White lamp light must not slip round the wall that holds a spectrophotometer's two slits. Design the seal between that wall and the removable optics cover.

Datum: the base's top at its middle, x across, z up, on the wall's front.
- **Wall:** 210 wide, 86 high, centred. Its front is flat above z = 4; below that it bends back into its foot with a 4 mm outer radius. Slit mounts 12.7 mm across sit at x = -25 and x = 75, both at z = 51, and stay clear.
- **Cover:** lowered from above. Its inner sides are at x = ±109 near the base and lean in 1.5 degrees; its roof is at z = 89.5.
- **Filter wheel:** 57 mm across, centred at x = 75, z = 30, with its back 5 mm from the wall. A 2 mm pin on its 21 mm radius comes within 1 mm of the wall.
- **Grating:** 30 wide, 28 high, centred at x = 25, z = 51, in front of the wall. The wall straight behind it should be darkened too.

2,000 a year, indoors, 5 to 40 °C.

The gap to close is up to 4 mm at the sides and 3.5 mm at the roof, and the cover has to come off again. Soft black foam fills it without a precise fit. Self-adhesive sheet, cut on a steel-rule die, sticks to the wall in one piece, save for two small squares at the foot.

The shape is an upside-down U that overlaps the wall by 7 mm at the sides and 8 mm at the top, for the adhesive. Its outer edge stands about 1.2 mm beyond the cover's inside and leans with it, so the foam is squeezed evenly as the cover closes.

Foam 3 mm thick passes behind the wheel with 2 mm to spare. The wheel's pin sweeps out to x = 75 + 21 + 1 = 97, so the leg starts at 98.

A tongue 30 mm wide hangs from the top bar down to z = 31. It covers the wall behind the grating and ends 6.5 mm short of the wheel.

The flat U alone would let some light through at the foot. The wall's bend leaves a groove along the base, 4 mm high and 3.4 mm² in section, which runs behind both legs from the side gaps to the wall's front. A strip under the bend would have to fill a wedge that thins to nothing, so the groove is shut at its mouth instead. Before the wall is screwed down, an 8 mm square of the same sheet, cut from the waste inside the U, is stuck on each end of the wall, tight against the leg's sticky back. It reaches 2.8 mm above the groove and 4 mm behind it. It also stands 1.2 mm below the wall's foot, so the base squeezes it. Being 3 mm thick in the 4 mm side gap, it stays 1 mm clear of the cover.

CAD program (FreeCAD, mm):

```python
"""Slit seal. Shuts the gap round the slit wall against white light; its tongue swallows what passes the grating.

Drawn flat from the brief's datum: x across, y up the wall, z out from its front.
"""

from math import cos, radians, tan
import FreeCAD as App
import Part
from FreeCAD import Vector

THICK = 2
CHASSIS_Z = 19
FLOOR = CHASSIS_Z + THICK
BEAM_Z = 108
LEG = 30
BASE_T = 6
DECK = FLOOR + LEG + BASE_T
BEAM = BEAM_Z - DECK
BASE_X = -87
BASE_W = 252
COVER_IN = 17
COVER_H = 90
COVER_WALL = 2.5
COVER_DRAFT = 1.5
SEAL_GAP = 2
FOCAL, HALF_ANGLE, SLIT_Y, SLIT_PITCH = 170, 20, 323, 100
EXIT_X = -12
MIRROR_Y = SLIT_Y - FOCAL * cos(radians(HALF_ANGLE / 2))
GRATING = Vector(EXIT_X - SLIT_PITCH / 2, MIRROR_Y + SLIT_PITCH / 2 / tan(radians(HALF_ANGLE)), DECK)
FOAM_T = 3
SQUEEZE = 1.2
GRATING_W = 30
WALL_W = 210
END_SQUARE = 8


def to_cover(size):
    """Foot and top of a foam edge that the optics cover squeezes, from the middle of the base across size."""
    foot, top = size / 2 - COVER_IN + SQUEEZE, SEAL_GAP + COVER_H - COVER_WALL + SQUEEZE
    return [(foot, 0), (foot - top * tan(radians(COVER_DRAFT)), top)]


half, left = [(98, 78), (98, 0), *to_cover(BASE_W)], GRATING.x - BASE_X - GRATING_W / 2
points = [Vector(x, z, 0) for x, z in half + [(-x, z) for x, z in half[::-1]]]
outline = Part.Face(Part.makePolygon(points + points[:1]))
seal = outline.extrude(Vector(0, 0, FOAM_T))

# The two upper outer corners
top = half[-1][1]
corners = [
    e for e in seal.Edges
    if abs(e.CenterOfMass.y - top) < 0.01 and abs(e.CenterOfMass.z - FOAM_T / 2) < 0.01
]
seal = seal.makeFillet(2.5, corners)

tongue = Part.makeBox(GRATING_W, 80 - (BEAM - 20), FOAM_T, Vector(left, BEAM - 20, 0))
seal = seal.fuse(tongue).removeSplitter()

# Squares of the same sheet, stuck on the wall's ends over the groove under its bend; the base squeezes them
for x in (-WALL_W / 2 - FOAM_T, WALL_W / 2):
    square = Part.makeBox(FOAM_T, END_SQUARE, END_SQUARE, Vector(x, -SQUEEZE, -END_SQUARE))
    seal = seal.fuse(square).removeSplitter()

result = seal
Part.show(result)
```
